Background: a toothed rod, 7 mm across, slides in a greased way that opens at the nose of a gripper. The opening must be closed against dirt. Depths are from the nose face.
- Hole: 9 mm across to 4.8 mm deep, then a 9.6 mm groove down to a flat floor at 6 mm. The rod's way opens in the middle of the floor, 7.6 mm across.
- At full stroke the rod's tip comes to 1.0 mm below the nose face, on the hole's axis, and must touch nothing.
- The part may stand at most 1 mm proud.
- It goes in last, by thumb from the front, and must stay in without screws or glue.
- No load but the push of fitting; 5 to 60 °C, grease.
- Tools for it may have no moving side cores.
- 3,000 a year.

The rod needs the middle of the hole almost up to the face, so the plug has to be a cup that holds on by its rim. Moulded acetal gives it springy arms and stands the grease.

The crown is 0.8 mm thick and stands 0.3 mm proud, which leaves 0.5 mm above the rod's tip. The cup is 7.3 mm inside, so the tip enters with 0.15 mm a side.

Six slits, 1 mm wide and 5.1 mm long, part the 8.9 mm skirt into six arms. A 9.6 mm barb on their ends snaps into the groove. Going in, each arm bends 0.3 mm; taken as a flat strip 4.2 mm long, that strains it by 1.5 x 0.8 x 0.3 / 4.2² = 2 per cent. The arms' ends rest on the floor of the hole.

The tool parts at the barb's catch face, so the undercut needs no side core.

CAD program (FreeCAD, mm):

```python
"""Nose plug. A cup with sprung arms that closes the rack's bore and takes its tip at full stroke. Z = 0 is the gripper's nose face, and Z points out of the hole."""

import math
import FreeCAD as App
import Part
from FreeCAD import Vector

FINE_EDGE = 0.2
DRAFT = 0.5  # degrees, on the moulded walls
PLUG_D, PLUG_PROUD = 9, 0.3
PLUG_SEAT, PLUG_ID, PLUG_WALL, PLUG_PLAY = 6, 7.3, 0.8, 0.1
BARB_D = 9.6
BARB_L = 1.05
BARB_LAND = 0.4
PLUG_ARMS, PLUG_SLIT_W, PLUG_SLIT_L = 6, 1, 5.1


def turned(outline):
    """A solid turned about the axis Z from (diameter, z) corners."""
    points = [Vector(d / 2, 0, z) for d, z in outline]
    section = Part.Face(Part.makePolygon(points + points[:1]))
    return section.revolve(Vector(0, 0, 0), Vector(0, 0, 1), 360)


def plug_envelope():
    """The nose plug's outside: a skirt that ends in a barb with a lead-in."""
    skirt, catch = PLUG_D - PLUG_PLAY, BARB_L - PLUG_SEAT
    top = skirt - 2 * (PLUG_PROUD - catch) * math.tan(math.radians(DRAFT))
    return turned([(0, PLUG_PROUD), (top - 2 * FINE_EDGE, PLUG_PROUD), (top, PLUG_PROUD - FINE_EDGE), (skirt, catch), (BARB_D, catch),
                   (BARB_D, catch - BARB_LAND), (skirt - PLUG_PLAY, -PLUG_SEAT), (0, -PLUG_SEAT)])


def slit_section(z, grow):
    """A slit's outline at height z, larger by grow on each side."""
    x1, x2 = PLUG_D / 3 - grow, PLUG_D * 2 / 3 + grow
    y = PLUG_SLIT_W / 2 + grow
    return Part.makePolygon([Vector(x1, -y, z), Vector(x2, -y, z), Vector(x2, y, z), Vector(x1, y, z), Vector(x1, -y, z)])


envelope = plug_envelope()
spread = PLUG_SEAT * math.tan(math.radians(DRAFT))

floor = PLUG_PROUD - PLUG_WALL
bore = Part.makeCone(PLUG_ID / 2 + spread, PLUG_ID / 2, PLUG_SEAT, Vector(0, 0, floor - PLUG_SEAT))
# The seam of the round faces lies in a slit, so each arm keeps whole faces
plug = envelope.cut(bore).rotated(Vector(0, 0, 0), Vector(0, 0, 1), 180 / PLUG_ARMS)

slit_top = PLUG_SLIT_L - PLUG_SEAT
slit = Part.makeLoft([slit_section(slit_top, 0), slit_section(slit_top - PLUG_SEAT, spread)], True, True)
for i in range(PLUG_ARMS):
    plug = plug.cut(slit.rotated(Vector(0, 0, 0), Vector(0, 0, 1), (2 * i + 1) * 180 / PLUG_ARMS))

result = plug
Part.show(result)
```
